Requirements for the first gear of a robot's tool-turning joint, which sits on the motor's shaft:

- Motor shaft: splines ISO 14, 6 x 21 x 25. They start at a 30 mm shoulder, 5 mm from the motor's flange face, and the shaft ends at 24 mm. M8 thread in its end, 24 mm deep.
- It drives one large spur gear: module 1.5, 20° pressure angle, 130 teeth, 120 mm between axes, teeth from 55 to 69 mm from the same flange face.
- 10 N m continuous and 26 N m peak, reversing, up to 4,500 rpm.
- Closed gear room with oil. It is fitted to the motor on the bench and goes in with it.

We build 400 joints a year, with one of these in each.

Thirty teeth follow from the axes: 2 x 120/1.5 − 130. A single mesh carries everything, 26/0.0225 = 1,160 N at peak, or about 150 MPa at the root of a 14 mm wide tooth. Case-hardened 16MnCr5 takes that and keeps the flanks from wearing.

Here the teeth, 48 mm over their tips, are larger than the hub. The body is therefore a plain 36 mm cylinder from the shaft's shoulder to the teeth, and the hob clears it. The toothed length of 17 mm covers the wheel with 2 mm over on one side and 1 mm on the other.

The shaft is short, so there is room for only 18 mm of spline. Behind it the bore narrows to the screw's 9 mm hole, which no broach passes, so the splines are slotted, and the tool runs out in a 3 mm groove. An M8x55 screw pulls the pinion against the shoulder, and friction there shares the torque. Its head sits in a 14 mm bore inside the teeth, 3 mm below their end.

The part in CadQuery (millimetres):

```python
"""A6 pinion."""

import math
import cadquery as cq

LEAD = 0.8  # lead-in chamfer
BACKLASH = 0.08  # of the module, on each gear
SPLINES, DRAW_THREAD, DRAW_WELL = 6, 20, 14  # an M8 bolt draws each pinion against its shaft's shoulder with some 22 kN
PILOT_DEPTH = 4
RV6_FACE = -238  # the output face
MOTOR6_Z = -82  # the flange face

# the reducer
length, face, wheel_module, wheel_face, teeth = 70, 12, 1.5, 14, 30
# the motor
shaft, core, spline, shaft_length = 12.5, 10.5, 5, 24  # spline ISO 14, 6 x 21 x 25
hub, draw_bolt = 18, 55


def evenly(count, first=0):
    return [first + 360 * k / count for k in range(count)]


def polar(r, angle, u=0, v=0):
    return u + r * math.cos(math.radians(angle)), v + r * math.sin(math.radians(angle))


def gear(module, teeth, z):
    """The outline of a hobbed 20 degree spur gear at height z, with a gap on +x."""
    pitch, angle, round_tip = module * teeth / 2, math.radians(20), 0.38 * module
    half, sunk = module * (math.pi / 4 + BACKLASH / 2), 1.25 * module - round_tip

    def touch(reach, slope, shift):  # where the rack cuts: radius, degrees from the gap's middle
        u, v = reach * math.cos(slope), pitch - reach * math.sin(slope)
        return math.hypot(u, v), math.degrees(math.atan2(u, v) - shift / pitch)

    centre = half - sunk * math.tan(angle) - round_tip / math.cos(angle)
    root = [touch(sunk / math.sin(s) + round_tip, s, sunk / math.tan(s) - centre) for s in map(math.radians, (55, 32, 20))]
    low = sunk / math.sin(angle) + round_tip
    high = pitch * math.sin(angle) - math.sqrt((pitch + module) ** 2 - (pitch * math.cos(angle)) ** 2)
    flank = [root[-1], *(touch(reach, angle, reach / math.cos(angle) - half) for reach in (0.3 * low + 0.7 * high, high))]

    r, a = root[-1]
    outline = cq.Workplane("XY", origin=(0, 0, z)).moveTo(*polar(r, -a))
    for middle in evenly(teeth):
        floor = [*(polar(r, middle - a) for r, a in root[::-1]), polar(pitch - 1.25 * module, middle), *(polar(r, middle + a) for r, a in root)]
        up, down = [polar(r, middle + a) for r, a in flank], [polar(r, middle + 360 / teeth - a) for r, a in flank[::-1]]
        outline = (
            outline.spline(floor[1:], includeCurrent=True)
            .threePointArc(up[1], up[2])
            .lineTo(*down[0])
            .threePointArc(down[1], down[2])
        )
    return outline.close()


# heights below the motor's flange
to_output = MOTOR6_Z - RV6_FACE
wheel_top = length + face + 5 + wheel_face  # the height of the centre gear's upper face
top = -PILOT_DEPTH - 1
floor = -shaft_length - 3
relief = floor + 4
start = 2 - (to_output - wheel_top)
end = -1 - (to_output - wheel_top + wheel_face)
bolt = DRAW_THREAD - shaft_length - draw_bolt

groove, hole = shaft + 0.8, 9 / 2

pinion = (
    cq.Workplane("XY", origin=(0, 0, start))
    .circle(hub)
    .extrude(top - start)
    .faces(">Z")
    .edges()
    .chamfer(LEAD)
    .union(gear(wheel_module, teeth, end).extrude(start - end))
)

bore = (
    cq.Workplane("XZ")
    .polyline([
        (0, top), (core + LEAD, top), (core, top - LEAD), (core, relief),
        (groove, relief), (groove, floor + 1),  # the slotting tool runs out in the groove
        (core - 0.1, floor + 1), (core - 0.1, floor), (hole, floor), (hole, bolt),
        (DRAW_WELL / 2, bolt), (DRAW_WELL / 2, end - 1), (0, end - 1),
    ])
    .close()
    .revolve(360, (0, 0, 0), (0, 1, 0))
)

# the motor's straight-sided splines; they start inside the core, on which the joint centres
splines = (
    cq.Workplane("XY", origin=(0, 0, relief))
    .polarArray((core - 1 + shaft) / 2, 0, 360, SPLINES)
    .rect(shaft - core + 1, spline)
    .extrude(top - relief)
)

result = pinion.cut(bore).cut(splines)
```
